- Covers the left front wheel of a 1/10 crawler truck and carries a small lamp: an 18 x 5 mm slot with two 2.2 mm holes, 28 mm apart.
- Datum: front axle line, rail's outer face, floor.
- Rail: M3 nuts 38.5 mm ahead of the axle at height 119, and 41 and 57 mm behind it at 117 and 102. Two screw heads of 5.7 mm stand proud 54 and 65 mm ahead, at 114.
- Tyre: 120 mm diameter, 45 mm wide, its middle 62.5 mm out; it rises 13 mm and steers 42 degrees.
- With the axle twisted and steered hard, the tyre's lugs may push up to 3 mm into the fender. It must survive that.
- Shock and tower stand against the rail: 22 mm ahead of the axle and 25 mm behind it at the foot, 22 mm out.
- The floor pan begins 78.5 mm behind the axle, its top at 91.
- The front bumper's back is 74 mm ahead of the axle near the rail and 62.5 mm at its tip, 57 mm out; it stands up to 120.5 high.
- 6,000 a year.

Lugs that push into the skin decide the material: polypropylene, 2 mm thick, bends and comes back where a stiff filled nylon could crack. Injection moulding suits the volume.

The crown stands at 154 mm. With the wheel straight and risen by 13 mm, that leaves about 19 mm over the tyre. The fender reaches 61 mm out from the rail.

The mould opens across the truck, so the wheel arch comes off one core and the three 3.4 mm bolt holes lie along the pull. A 6.6 mm hole clears the nearer of the proud screw heads; a round notch of that size in the front edge clears the other. Notches for tower and shock, and the lower edges, lean 3.4 to 4 degrees to the pull, so that the mould's halves close at an angle instead of rubbing. Only the lamp's slot and holes face upward; a slide forms them. The rear foot ends in an upright lip at the floor pan.

CAD program (CadQuery, mm):

```python
"""Left front fender, in the truck's frame: x runs to the rear from midway between the axles, y to the right from the truck's middle, z up from the floor.

The front axle line is at x = -168, the rail's outer face at y = -39. The fender is drawn as the right one and mirrored at the end.
"""

import math
import cadquery as cq

FINE_DRAFT = 0.6
CLEAR = {1.6: 1.9, 2: 2.4, 2.5: 2.9, 3: 3.4}
RAIL_Y = 39
RAIL_END_Z, RAIL_HIGH_Z, RAIL_LOW_Z = 114, 127, 94
RAIL_PATH = [(-239, RAIL_END_Z), (-212, RAIL_END_Z), (-198, RAIL_HIGH_Z), (-137, RAIL_HIGH_Z), (-103, RAIL_LOW_Z)]
MOUNT_X, MOUNT_PITCH = -222, 11
TOWER_X = -166
TOWER_BOLT = 19
WALL = 2
FENDER_Y, FENDER_STEP_Z = 100, 133
FENDER_TOP_Z = 154
FENDER_ARCH = [(-237, 106), (-205, FENDER_TOP_Z, 22), (-114, FENDER_TOP_Z, 31), (-90, 91)]
FENDER_SKIRT = [(-90, 83), (-116, 83), (-153, 120), (-199, 120), (-214, 108)]
FENDER_CORNERS, FENDER_BELOW = ((75, 140), (88.5, 128)), 80  # each foot's outer corner is cut from this y, below the fender, up to this z
SHUT_LEAN, LIP_Z = 4, 88  # free edges along the mould's pull lean to it, so that the halves shut at an angle; one is the lower edge of the lip, just ahead of the floor pan
FENDER_PANEL_X, FENDER_SLOT = (-189, -148), (-165, 80)
FENDER_HEM = [(57, 109), (67, 119), (FENDER_Y + 1, 121)]  # (y, z) of the lower edge behind the bumper, which rises clear of the tyre
FENDER_BOLT_X = (-206.5, -127, -111)

# the fender's arch, run on down past its feet
ARCH = [(-245, 60), (-245, 94), *FENDER_ARCH[1:], (-90, 60)]


def draw(work, points):
    """A closed outline on a workplane; a third number rounds that corner, though not the first."""
    spots = [cq.Vector(*p[:2]) for p in points]
    work = work.moveTo(spots[0].x, spots[0].y)
    for k in range(1, len(points)):
        here = spots[k]
        if len(points[k]) < 3:
            work = work.lineTo(here.x, here.y)
            continue
        r = points[k][2]
        back = (spots[k - 1] - here).normalized()
        ahead = (spots[(k + 1) % len(spots)] - here).normalized()
        half = back.getAngle(ahead) / 2
        run, inward = r / math.tan(half), (back + ahead).normalized()
        start, end = here + back * run, here + ahead * run
        middle = here + inward * (r / math.sin(half) - r)
        work = work.lineTo(start.x, start.y).threePointArc((middle.x, middle.y), (end.x, end.y))
    return work.close()


def beside(outline, gap):
    """The closed outline moved to its right-hand side by gap, with its corner radii following."""
    spots, moved = [cq.Vector(*p[:2]) for p in outline], []
    ways = [(b - a).normalized() for a, b in zip(spots, spots[1:] + spots[:1])]
    for k, p in enumerate(outline):
        before, after = ways[k - 1], ways[k]
        spot = spots[k] + (before + after).cross(cq.Vector(0, 0, 1)) * (gap / (1 + before.dot(after)))
        radius = [p[2] + gap * math.copysign(1, before.cross(after).z)] if len(p) > 2 else []
        moved.append((spot.x, spot.y, *radius))
    return moved


def lofted(*sections):
    """A ruled solid through (y, outline) sections."""
    wires = [draw(cq.Workplane("XZ", origin=(0, y, 0)), outline).val() for y, outline in sections]
    return cq.Workplane(obj=cq.Solid.makeLoft(wires, True))


def drafted(outline, start, end, draft=FINE_DRAFT):
    """The clockwise (x, z) outline run from one y to another, narrowing by the draft as it goes."""
    gap = abs(end - start) * math.tan(math.radians(draft))
    return lofted((start, outline), (end, beside(outline, gap)))


def lengthwise(points, start, end):
    """The (y, z) outline extruded from one x to another."""
    return cq.Workplane("YZ", origin=(start, 0, 0)).polyline(points).close().extrude(end - start)


def on_rail(x):
    """The point of the rail's centre line at x."""
    a, b = next((a, b) for a, b in zip(RAIL_PATH, RAIL_PATH[1:]) if b[0] >= x)
    return x, a[1] + (b[1] - a[1]) * (x - a[0]) / (b[0] - a[0])


def fender_recess(wall):
    """The lowered band along the fender's inner edge."""
    rows = [(RAIL_Y - 2, 10), (RAIL_Y + 3 + wall / 2, 4.8), (57 + wall / 2, 4.3), (62 + wall / 2, -0.5 - wall / 4)]
    ledge = [(RAIL_Y - 1, FENDER_STEP_Z - wall), (61.8 + wall / 2, FENDER_STEP_Z + 1 - wall), (61.8 + wall / 2, 180), (RAIL_Y - 1, 180)]
    below = lofted(*[(y, beside(ARCH, inset + wall)) for y, inset in rows])
    return lengthwise(ledge, FENDER_ARCH[0][0] - 9, FENDER_ARCH[-1][0] + 9).cut(below)


def fender_well():
    """The room for the tyre, inside the fender's skin; at the floor pan it ends on the upright lip."""
    return drafted(beside(ARCH, WALL), FENDER_Y + 0.1, RAIL_Y + WALL).cut(fender_recess(WALL))


def fender_reliefs():
    """What is cut away toward the fender's outer edge: the corners of its feet, and the hem behind the bumper."""
    inner, outer = RAIL_Y + WALL, FENDER_Y + 1
    (front_y, front_z), (rear_y, rear_z) = FENDER_CORNERS
    hem_y, hem_z = FENDER_HEM[0]
    front = [(FENDER_Y, front_z), (front_y, FENDER_BELOW), (outer, FENDER_BELOW), (outer, front_z)]
    rear = [(FENDER_Y, rear_z), (rear_y, FENDER_BELOW), (outer, FENDER_BELOW), (outer, rear_z)]
    hem = [(inner, hem_z - (hem_y - inner) * math.tan(math.radians(SHUT_LEAN))), *FENDER_HEM, (outer, FENDER_BELOW), (inner, FENDER_BELOW)]
    return [lengthwise(front, TOWER_X - 120, TOWER_X - 30),
            lengthwise(rear, TOWER_X + 30, TOWER_X + 120),
            lengthwise(hem, TOWER_X - 120, TOWER_X)]


def fender_notches():
    """What is cut away toward the rail: the room under the lip, and the cut-outs for tower and shock."""
    inner, outer = RAIL_Y - 1, FENDER_Y + 1
    near, far = TOWER_X - (TOWER_BOLT + 5.5), TOWER_X + (TOWER_BOLT + 6)
    under = [(inner, LIP_Z), (outer, LIP_Z - (outer - inner) * math.tan(math.radians(SHUT_LEAN))), (outer, 50), (inner, 50)]
    tower = [(near, 100), (near, RAIL_HIGH_Z + 5), (TOWER_X - 5.5, 170), (far, 170), (far, 100)]
    shock = [(TOWER_X - 12, FENDER_TOP_Z - 13), (TOWER_X - 12, 170), (TOWER_X + 27, 170), (TOWER_X + 27, FENDER_TOP_Z - 13)]
    return [lengthwise(under, TOWER_X - 130, TOWER_X + 130),
            drafted(tower, inner, RAIL_Y + 7, SHUT_LEAN),
            drafted(shock, inner, 63, SHUT_LEAN)]


fender = drafted(FENDER_ARCH + FENDER_SKIRT, FENDER_Y, RAIL_Y)

# raised panel on the top
p0, p1 = FENDER_PANEL_X
panel = draw(
    cq.Workplane("XY", origin=(0, 0, FENDER_TOP_Z - 3)),
    [(p0, FENDER_Y + 1), (p0 + 1, 67, 2), (p1 - 1, 67, 2), (p1, FENDER_Y + 1)],
).extrude(5)
fender = fender.union(panel.intersect(drafted(beside(ARCH, -0.5), FENDER_Y, RAIL_Y)))

for room in (fender_recess(0), fender_well(), *fender_reliefs(), *fender_notches()):
    fender = fender.cut(room)

# the slot and the two holes for a lamp in the fender's top
lamp = cq.Workplane("XY", origin=(*FENDER_SLOT, FENDER_TOP_Z - 4))
fender = fender.cut(lamp.rect(18, 5).extrude(5).edges("|Z").fillet(0.6))
fender = fender.cut(lamp.pushPoints([(-14, 0), (14, 0)]).circle(2.2 / 2).extrude(5))

# bolts to the rail, and the bumper mount's bolts
bolts = (
    cq.Workplane("XZ", origin=(0, RAIL_Y + WALL + 0.5, 0))
    .pushPoints([on_rail(x) for x in FENDER_BOLT_X])
    .circle(CLEAR[3] / 2)
    .extrude(WALL + 1.5)
)
mount_bolts = (
    cq.Workplane("XZ", origin=(0, RAIL_Y + WALL, 0))
    .pushPoints([(MOUNT_X - k * MOUNT_PITCH, RAIL_END_Z) for k in (0, 1)])
    .circle(6.6 / 2)
    .extrude(WALL + 1)
)
fender = fender.cut(bolts).cut(mount_bolts)

result = fender.mirror("XZ")
```
